This arm carries the right end of a rover's bumper and slides along the top of the side member: a case 16 mm wide, with a 3 mm plate on its inner side. Datum: x rearward from the rover's middle, y outward from the case's middle line, z up from its top.

- Guides: 5 mm shoulder screws at x -126 (in a 6 mm plastic bush) and x -8. Travel is 15 mm rearward; the steel shoulder, not the bush, must end it.
- A blow at one corner swings the beam, so the rear needs 2.5 mm of side play.
- Beam: rear face at x -231, M5 bolt at z 16.
- Return spring's shoe: M3 at x -60, y -2.5.
- Switch roller: top at x -142, y -20, z -13.4. Press it to z -16 early in the stroke and hold it there.

A full-speed collision brings 400 N, as low as z -50; half speed brings 200 N. Indoors, one a year.

One strip can do all of this: a tab turned up for the beam, a flat slide, and a flange turned down as the switch's cam. It is laser-cut from 3 mm stainless 420, bent while soft, then hardened and tempered, since untempered it would be brittle.

The low blow settles the material. The most heavily bent section is at the front slot: (16 - 6.3) x 3² / 6 = 14.6 mm³. At half speed 200 N x 52 mm gives about 710 MPa, which would bend soft sheet. At full speed it is about 1,400 MPa, near the hardened steel's limit, so the arm may then stay bent.

The front slot is 6.3 mm wide for the bush. The rear one is 10 mm on a 5 mm shoulder, for the swing. It ends the stroke at 15 mm, while the front slot still has 0.5 mm left. The cam's 35 degree ramp presses the roller, and its flat edge keeps it down.

The model, in FreeCAD:

```python
"""Right arm. Its underside is z = 0, which lies 0.5 mm above the brief's datum, on the bush's flange."""

import math
import FreeCAD as App
import Part
from FreeCAD import Vector

LEFT, RIGHT = -1, 1
AFT = Vector(1, 0, 0)
CLEAR = {3: 3.4, 4: 4.5, 5: 5.5, 6: 6.6}  # clearance holes, ISO 273
SINK = {3: 6.72, 4: 8.96, 5: 11.2, 6: 13.44}  # countersinks for ISO 10642
PLATE_Y = 123
PLATE_T = 3
CASE_T = 16
CASE_Y = PLATE_Y + PLATE_T
CASE_TOP = 104
BUMPER_X = -270
BUMPER_Z = (54, 131)
SKIN_T, FOAM_T, BACKING_T = 1, 25, 9
BACK_X = BUMPER_X + SKIN_T + FOAM_T + BACKING_T
BUMPER_H, BUMPER_MID = BUMPER_Z[1] - BUMPER_Z[0], sum(BUMPER_Z) / 2
BATTEN_W = 20
BATTEN_T = 4
BATTEN_OFFSET = BUMPER_H / 2 - SKIN_T - BATTEN_W / 2
ARM_T, ARM_BEND_R, ARM_END, ARM_Y = 3, 4.5, 14, CASE_Y + CASE_T / 2
GUIDE_X = (-126, -8)
GUIDE_D = 5
STROKE = 15
BUSH_D = 6
BUSH_FLANGE_T = 0.5
GUIDE_SLOT = 6.3
FLOAT_SLOT = 10
OVERRUN = 0.5
ARM_Z = CASE_TOP + BUSH_FLANGE_T
CAM_X, CAM_Y, CAM_FOOT, CAM_RAMP, CAM_RAMP_L = (-172, -140.5), 112.5, 88, 35, 6
SHOE_X = -60
SPRING_ROOM_W = 11
SPRING_Y = CASE_Y + SPRING_ROOM_W / 2


def bent_section(points, thickness, radius=None):
    """The section of a strip whose middle follows the three points, with a square bend at the second.
    The inside radius is one thickness, if none is given."""
    start, corner, end = points
    h = thickness / 2
    r = (radius or thickness) + h
    u = (start - corner).normalize()
    v = (end - corner).normalize()
    centre = corner + (u + v) * r
    outward = (u + v).normalize() * -1
    a, b = corner + u * r, corner + v * r  # where the bend begins and ends
    edges = [
        Part.LineSegment(start - v * h, a - v * h),
        Part.Arc(a - v * h, centre + outward * (r + h), b - u * h),
        Part.LineSegment(b - u * h, end - u * h),
        Part.LineSegment(end - u * h, end + u * h),
        Part.LineSegment(end + u * h, b + u * h),
        Part.Arc(b + u * h, centre + outward * (r - h), a + v * h),
        Part.LineSegment(a + v * h, start + v * h),
        Part.LineSegment(start + v * h, start - v * h),
    ]
    return Part.Face(Part.Wire([e.toShape() for e in edges]))


def arm_slots():
    x = GUIDE_X[0] - (STROKE + OVERRUN) / 2
    r = GUIDE_SLOT / 2
    l = (STROKE + OVERRUN + BUSH_D) / 2
    s = l - r
    edges = [
        Part.LineSegment(Vector(x - s, -r, 0), Vector(x + s, -r, 0)),
        Part.Arc(Vector(x + s, -r, 0), Vector(x + l, 0, 0), Vector(x + s, r, 0)),
        Part.LineSegment(Vector(x + s, r, 0), Vector(x - s, r, 0)),
        Part.Arc(Vector(x - s, r, 0), Vector(x - l, 0, 0), Vector(x - s, -r, 0)),
    ]
    guide_slot = Part.Face(Part.Wire([e.toShape() for e in edges])).extrude(Vector(0, 0, ARM_T))

    x = GUIDE_X[1] - (STROKE - OVERRUN) / 2
    length = STROKE + OVERRUN + GUIDE_D
    float_slot = Part.makeBox(length, FLOAT_SLOT, ARM_T, Vector(x - length / 2, -FLOAT_SLOT / 2, 0))
    upright = [e for e in float_slot.Edges if e.BoundBox.ZLength > ARM_T / 2]
    float_slot = float_slot.makeFillet(GUIDE_D / 2, upright)
    return [guide_slot, float_slot]


side = RIGHT

half, tab, cam = ARM_T / 2, BACK_X + BATTEN_T + ARM_T / 2, CAM_Y + ARM_T / 2 - ARM_Y
foot = CAM_FOOT - ARM_Z

y = -CASE_T / 2
strip = bent_section(
    [Vector(tab, y, BUMPER_Z[1] - SKIN_T - ARM_Z), Vector(tab, y, half), Vector(ARM_END, y, half)], ARM_T, ARM_BEND_R
).extrude(Vector(0, CASE_T, 0))
x = CAM_X[0]
cam_strip = bent_section(
    [Vector(x, 0, half), Vector(x, cam, half), Vector(x, cam, foot)], ARM_T, ARM_BEND_R
).extrude(AFT * (CAM_X[1] - CAM_X[0]))
arm = strip.fuse(cam_strip).removeSplitter()

y = cam - ARM_T
ramp_h = CAM_RAMP_L * math.tan(math.radians(CAM_RAMP))
ramp = Part.Face(Part.makePolygon([
    Vector(CAM_X[1] - CAM_RAMP_L, y, foot),
    Vector(CAM_X[1], y, foot),
    Vector(CAM_X[1], y, foot + ramp_h),
    Vector(CAM_X[1] - CAM_RAMP_L, y, foot),
])).extrude(Vector(0, 2 * ARM_T, 0))
arm = arm.cut(ramp)

for slot in arm_slots():
    arm = arm.cut(slot)

y = SPRING_Y - ARM_Y
sink_depth = (SINK[3] - CLEAR[3]) / 2  # 90 degrees
arm = arm.cut(Part.makeCylinder(CLEAR[3] / 2, 3 * ARM_T, Vector(SHOE_X, y, -ARM_T)))
arm = arm.cut(Part.makeCone(CLEAR[3] / 2, SINK[3] / 2, sink_depth, Vector(SHOE_X, y, ARM_T - sink_depth)))

z = BUMPER_MID + BATTEN_OFFSET - ARM_Z
arm = arm.cut(Part.makeCylinder(CLEAR[5] / 2, 2 * ARM_T, Vector(tab - ARM_T, 0, z), AFT))

arm = arm.removeSplitter()
if side == LEFT:
    arm = arm.mirror(Vector(0, 0, 0), Vector(0, 1, 0))

result = arm
Part.show(result)
```
